The navigation scanner of a lobby robot can only be screwed on from below, but once it sits on the chassis nobody can reach under it. We need a piece between the two.

Take the scanner's axis as datum. The scanner weighs 190 g and has a 77 mm square base with four M3 threads, 6 mm deep, on a 61 mm square. The chassis offers four M3 threaded pillars, 8 mm tall, at 52 mm to each side and 28 mm to front and back.

There is free room 140 mm wide, 50 mm ahead of the axis and 60 mm behind it. Visitors can look in from the front, where everything should read as a dark hollow. The scanner must sit level. Indoor use, 300 a year.

The scanner is screwed to this plate on the bench, from below, and the plate then goes onto the pillars from above. That needs two hole patterns that don't hide each other: the pillar screws lie at 52 mm, outside the scanner's 38.5 mm half width, so a driver reaches them past its base. The scanner's screw heads hang in the 8 mm below.

A flat laser-cut blank is enough, 120 × 74 mm with 6 mm corners. In 1.9 mm DC01 it stays flat under 190 g and takes little height. All eight holes are 3.4 mm, plain clearance for M3, as the threads are in the scanner and the pillars.

Black powder coating makes it disappear in the hollow and keeps the steel from rusting.

The part in build123d (millimetres):

```python
"""Lidar plate."""

from build123d import *

SHEET = 1.9  # thickness of the DC01 sheet
CLEAR = {3: 3.4, 4: 4.5, 5: 5.5, 6: 6.6}
LIDAR_PITCH = 61


def corners(x, y):
    return [(i * x, j * y) for i in (-1, 1) for j in (-1, 1)]


PERCH_SIZE, PERCH_HOLES = (120, 74), corners(52, 28)


def holes(*groups):
    """A sketch of round holes from (diameter, centres) groups."""
    with BuildSketch() as sketch:
        for d, centres in groups:
            with Locations(*centres):
                Circle(d / 2)
    return sketch.sketch


LIDAR_HOLES = corners(LIDAR_PITCH / 2, LIDAR_PITCH / 2)

with BuildPart() as plate:
    with BuildSketch():
        RectangleRounded(*PERCH_SIZE, 6)
        add(holes((CLEAR[3], LIDAR_HOLES + PERCH_HOLES)), mode=Mode.SUBTRACT)
    extrude(amount=SHEET)

result = plate.part
```
